- Keeps the battery leads of a drone apart, and off the metal, just before they reach two stacked copper bus plates.
- Hangs under a 1.5 mm deck plate. Datum: the plate's underside, midway between its two 3.4 mm holes, which are 31 mm apart.
- Four leads of 6.3 mm diameter pass straight through, 8 mm either side of the middle: plus 6.5 mm below the plate, minus 16 mm below it.
- Each drone has two guides, to be made alike. In one of them, a 2.5 mm lead also passes on the middle line at each of those two heights.
- Leads are threaded through before their ends are soldered.
- Stay within 30 mm of the plate; another lead crosses below.
- Vibration in flight; leads run warm at full load.
- 80 a year.

Since the leads are threaded before soldering, the guide can be one closed piece with no lid or clip. It is a block 38 × 21 × 6 mm with six round-edged holes. Printed PA12 insulates and needs no tool for 80 a year.

The large holes are 6.5 mm, which lets a 6.3 mm lead slide once they are drilled to size: as printed they can come out 0.3 mm small. The small ones are 3 mm. That leaves 3 mm of nylon between the plus and minus rows, and 1.75 mm under the lower one. Sharp edges would chafe the leads' insulation as they vibrate, so all six holes are rounded by 0.5 mm at both faces. There, 2 mm of nylon is left between the rows and 1.25 mm under the lower one. Drilling to size cuts a little into the rounding, so smooth the edge that it leaves before the leads go in.

Two 2.3 mm pilot holes, 10 mm deep, sit under the plate's holes. Thread-forming 2.9 mm screws bite straight into the nylon, so no inserts are needed. The 6 mm thickness leaves 1.85 mm either side of each pilot. The lower corners are rounded at 6.5 mm.

The part in FreeCAD (millimetres):

```python
"""Lead guide. Hangs under the upper deck plate, whose underside is y = 0; the leads are threaded through it before they are soldered."""

import FreeCAD as App
import Part
from FreeCAD import Vector

BLEND = 6.5  # radius of the lower corners
DECK_Z, DECK_GAP = 483, 40  # lower deck plate's underside above the floor, room between the two deck plates
LOWER_T = 2
DECK_LOW = DECK_Z + LOWER_T
DECK_HIGH = DECK_LOW + DECK_GAP
BUS_T = 1.5
BUS_POST_H = 7
SHIELD_T = 1
BUS_Z = [DECK_HIGH - k * (SHIELD_T + BUS_POST_H + BUS_T) for k in (1, 2)]  # plus, minus
PACK_LEAD_D = 6.3
AUX_LEAD_D = 2.5
GUIDE = (38, 21, 6)
GUIDE_LANE = 8
GUIDE_SCREW = 15.5
GUIDE_PILOT = (2.3, 10)
GUIDE_EDGE = 0.5  # rounding of the leads' holes at both faces, against chafing
GUIDE_Z = [z + 3 for z in BUS_Z]  # its two rows of holes
Y = Vector(0, 1, 0)
SIDES = (1, -1)


def hole(shape, d, depth, along, *points):
    return shape.cut([Part.makeCylinder(d / 2, depth, p, along) for p in points])


wide, high, thick = GUIDE
guide = Part.makeBox(wide, high, thick, Vector(-wide / 2, -high, -thick / 2))
lower_corners = [
    e for e in guide.Edges
    if abs(e.CenterOfMass.y + high) < 1e-6 and abs(e.CenterOfMass.z) < 1e-6
]
guide = guide.makeFillet(BLEND, lower_corners)

for z in GUIDE_Z:
    y = z - DECK_HIGH
    lanes = [Vector(side * GUIDE_LANE, y, -thick / 2) for side in SIDES]
    guide = hole(guide, PACK_LEAD_D + 0.2, thick, Vector(0, 0, 1), *lanes)
    guide = hole(guide, AUX_LEAD_D + 0.5, thick, Vector(0, 0, 1), Vector(0, y, -thick / 2))

# full circles are the rims of the leads' holes
rims = [e for e in guide.Edges if isinstance(e.Curve, Part.Circle) and len(e.Vertexes) == 1]
guide = guide.makeFillet(GUIDE_EDGE, rims)
guide = hole(guide, *GUIDE_PILOT, -Y, *[Vector(side * GUIDE_SCREW, 0, 0) for side in SIDES])

result = guide
Part.show(result)
```
